The hand control of a lifter hangs in a sheet-metal holder beside the mast, and this part carries that holder. It stands on the end face of the boom's 25 mm pivot pin, which has an M8 thread in its middle, 18 mm deep. Measured outwards from that face, the holder's 76 mm wide front takes up 23 to 99 mm. Control and holder weigh under 1 kg, but a passing sleeve or strap may pull with 300 N at the outer end. It stays outdoors; 120 a year.

One long M8 screw through the middle can clamp the bar to the pin, so the bar is a thick tube, turned from S355 and drilled 9 mm through. It is 99 mm long and supports the holder's front over its whole width. An M8 × 110 screw then reaches 11 mm into the pin.

The snag sets the diameter at the joint, not in the bar: 300 N × 99 mm is 30 N·m. At 28 mm the bar covers the pin's whole face. With 15 kN of screw tension on a contact radius of 11.5 mm, the joint starts to open at about 50 N·m. The bar itself sees 14 N/mm². The holder is welded on, and both are powder-coated together, but the bar's end at the pin and the 13 mm seat of the screw's head are masked and greased on assembly. The screw stretches by less than 0.2 mm, so powder creeping in the joint would take much of its 15 kN.

CAD program (CadQuery, mm):

```python
"""Holder bar."""

import cadquery as cq

LEAD = 1  # lead-in chamfer
CLEAR = {3: 3.4, 4: 4.5, 5: 5.5, 6: 6.6, 8: 9, 10: 11, 12: 13.5}  # screw holes
HOLDER_BAR = (28, 99)

d = HOLDER_BAR[0]
inside = CLEAR[8]
high = HOLDER_BAR[1]
lead = LEAD / 2

result = (
    cq.Workplane("XY")
    .circle(d / 2)
    .circle(inside / 2)
    .extrude(high)
    .faces("<Z or >Z")
    .edges()
    .chamfer(lead)
)
```
